We need a carrier for five circuit boards inside a small robot's torso, ten a year. Datum: x left from the middle, y backward from the hip axis, z up from the torso's underside.

The side walls' inner faces are at x ±67 up to z 83; above that they lean inward by 9°, to x ±62.7 at z 110. M2.5 screws enter through them at y −19 and 8, z 60. Servos below, from x ±15.5 outward, reach z 43, and a 4.5 mm lead must be held under the carrier at x ±7, y 15.

Three boards lie level. The host has M2.5 holes 73 × 32 mm apart, centred on x 0, y −7. Two sensor boards at x ±51, y −7 have holes 18 mm apart fore and aft. Two boards stand upright, facing back, centred at z 81: one at x 29 with holes 54 × 48, one at x −33 with holes 48 × 48. Their mounting face is at y 24. Keep below z 115. The robot falls often, and the boards must come out as one unit.

Level and upright boards that leave together suggest one bent sheet: a shelf, a back wall and two side flanges, in 2 mm 5052-H32.

The shelf's underside is at z 48. That leaves 5 mm above the servos. The 4.5 mm leads are tied up through two pairs of 3.2 mm holes; with 1 mm of tie under them they hang down to z 42.5, but at x ±7 they lie between the servos, not over them. The flanges rise 20 mm and take pressed nuts at z 60, so the screws go in from outside the walls, where a driver reaches.

The back wall rises to z 110 and covers both boards' hole patterns. It ends at x ±62, which leaves at least 0.7 mm to the leaning side walls. All boards stand on pressed-in M2.5 standoffs in 4.2 mm holes, which keep the solder side off the metal.

One window in the shelf and one behind each upright board take out about 17 g. The side flanges end at y 14 and the back wall's fold starts at y 20, so the folds do not meet.

The part in build123d (millimetres):

```python
"""Board tray."""

from math import radians, tan
from build123d import *

SHEET = 2
CLINCH_HOLE = 4.2
TRUNK_D = 4.5
TIE_HOLE = 3.2
TIE_HOLE_PITCH = 7
TORSO_HALF = 69
INNER_HALF = TORSO_HALF - SHEET
TRAY_Z, TRAY_FRONT, TRAY_BACK, TRAY_TOP, TRAY_HALF = 48, -28, 24, 110, 62
TRAY_FLANGE, TRAY_FLANGE_HEIGHT, TRAY_SCREWS = (-24, 14), 20, [(-19, 60), (8, 60)]
TRAY_WINDOW, TRAY_WALL_WINDOW, TRAY_WALL_RIM = (-28, 28, -18, 4), 34, 14
LEG_LEAD = (7, 15, TRAY_Z - TRUNK_D / 2)  # where a leg's trunk is tied under the tray
BOARD_Z = 81
POWER_X = -29
POWER_HOLES = (54, 48)
CONTROLLER_X = 33
CONTROLLER_HOLES = (48, 48)
HOST_Y = -7
HOST_HOLES = (73, 32)
SENSOR_X = 51
SENSOR_Y = -7
SENSOR_HOLE_PITCH = 18
HIGH = (Align.CENTER, Align.CENTER, Align.MAX)


def outline(*corners):
    """A polygon; a third number on a corner rounds it."""
    with BuildSketch() as sketch:
        points = [corner[:2] for corner in corners]
        turning = sum(a[0] * b[1] - a[1] * b[0] for a, b in zip(points, points[1:] + points[:1]))
        Polygon(*(points if turning > 0 else points[::-1]), align=None)
        for x, y, radius in (corner for corner in corners if len(corner) == 3):
            fillet(sketch.vertices().sort_by_distance((x, y, 0))[0], radius)
    return sketch.sketch


def oblong(x0, x1, y0, y1, radius=0):
    corners = [(x0, y0), (x1, y0), (x1, y1), (x0, y1)]
    return outline(*[(*corner, radius) if radius else corner for corner in corners])


def setback(sheet, angle, radius=None):
    """From the sharp outer corner of a fold back to where its radius starts."""
    return (sheet + (radius or sheet)) * tan(radians(angle) / 2)


def panel(skin, shape, sheet):
    """Adds a flat of sheet behind the plane of its outer face."""
    extrude(skin * shape, amount=sheet, dir=-skin.z_dir)


def fold(skin, start, end, sheet, angle, radius=None):
    """Adds a fold along a flat's edge (the flat lies left of start to end); gives the next flat's plane, y leading on."""
    a, b, radius = skin.from_local_coords(start), skin.from_local_coords(end), radius or sheet
    edge = Plane((a + b) / 2, x_dir=a - b, z_dir=skin.z_dir)
    hinge = Axis(edge.origin - skin.z_dir * (radius + sheet), b - a)
    half = (b - a).length / 2
    revolve(Plane(edge.origin, x_dir=edge.x_dir, z_dir=edge.y_dir) * oblong(-half, half, 0, sheet), hinge, angle)
    return Plane(edge.location * Pos(0, 0, -radius - sheet) * Rot(-angle, 0, 0) * Pos(0, 0, radius + sheet))


def grid(width, height):
    return [(x * width / 2, y * height / 2) for x in (-1, 1) for y in (-1, 1)]


def holes(diameter, points, on=Plane.XY, depth=None):
    """Holes square to a plane: right through, or to a depth behind it."""
    with Locations(on), Locations(*points):
        Hole(diameter / 2) if depth is None else Cylinder(diameter / 2, depth, align=HIGH, mode=Mode.SUBTRACT)


def tie_holes(on, depth=None):
    holes(TIE_HOLE, [(way * TIE_HOLE_PITCH / 2, 0) for way in (1, -1)], on, depth)


LOWER_WALL = Plane((TORSO_HALF, 0, 0), x_dir=(0, 1, 0), z_dir=(1, 0, 0))
TRAY_FLOOR = Plane((0, 0, TRAY_Z), x_dir=(-1, 0, 0), z_dir=(0, 0, -1))
TRAY_WALL = Plane((0, TRAY_BACK, BOARD_Z), x_dir=(-1, 0, 0), z_dir=(0, 1, 0))
SENSOR_HOLES = [(0, y * SENSOR_HOLE_PITCH / 2) for y in (-1, 1)]
SHELF_BOARDS = {"Host computer": ((0, HOST_Y), grid(*HOST_HOLES)), "Inertial board": ((-SENSOR_X, SENSOR_Y), SENSOR_HOLES), "Heading gyro board": ((SENSOR_X, SENSOR_Y), SENSOR_HOLES)}
WALL_BOARDS = {"Power board": ((POWER_X, 0), grid(*POWER_HOLES)), "Controller board": ((CONTROLLER_X, 0), grid(*CONTROLLER_HOLES))}

corner = setback(SHEET, 90)
edge, back = INNER_HALF - corner, TRAY_BACK - corner
with BuildPart() as part:
    floor = outline((-edge, TRAY_FRONT, 3), (edge, TRAY_FRONT, 3), (edge, TRAY_FLANGE[1]), (TRAY_HALF, back), (-TRAY_HALF, back), (-edge, TRAY_FLANGE[1]))
    panel(TRAY_FLOOR, floor - oblong(*TRAY_WINDOW, 5), SHEET)
    half, height = (TRAY_FLANGE[1] - TRAY_FLANGE[0]) / 2, TRAY_FLANGE_HEIGHT - corner
    for way in (1, -1):
        y0, y1 = TRAY_FLANGE[::way]
        flange = fold(TRAY_FLOOR, (way * edge, y0), (way * edge, y1), SHEET, 90)
        panel(flange, outline((-half, 0), (half, 0), (half, height, 3), (-half, height, 3)), SHEET)
        tie_holes(Pos(way * LEG_LEAD[0], LEG_LEAD[1], TRAY_Z + SHEET), SHEET)
    holes(CLINCH_HOLE, TRAY_SCREWS, LOWER_WALL)
    wall = fold(TRAY_FLOOR, (TRAY_HALF, back), (-TRAY_HALF, back), SHEET, 90)
    top = TRAY_TOP - TRAY_Z - corner
    windows = [oblong(x - TRAY_WALL_WINDOW / 2, x + TRAY_WALL_WINDOW / 2, TRAY_WALL_RIM, top - TRAY_WALL_RIM, 5) for x in (POWER_X, CONTROLLER_X)]
    panel(wall, outline((-TRAY_HALF, 0), (TRAY_HALF, 0), (TRAY_HALF, top, 3), (-TRAY_HALF, top, 3)) - windows, SHEET)
    for boards, face in ((SHELF_BOARDS, Pos(0, 0, TRAY_Z + SHEET)), (WALL_BOARDS, TRAY_WALL.location)):
        for centre, points in boards.values():
            holes(CLINCH_HOLE, points, face * Pos(*centre), SHEET)

result = part.part
```
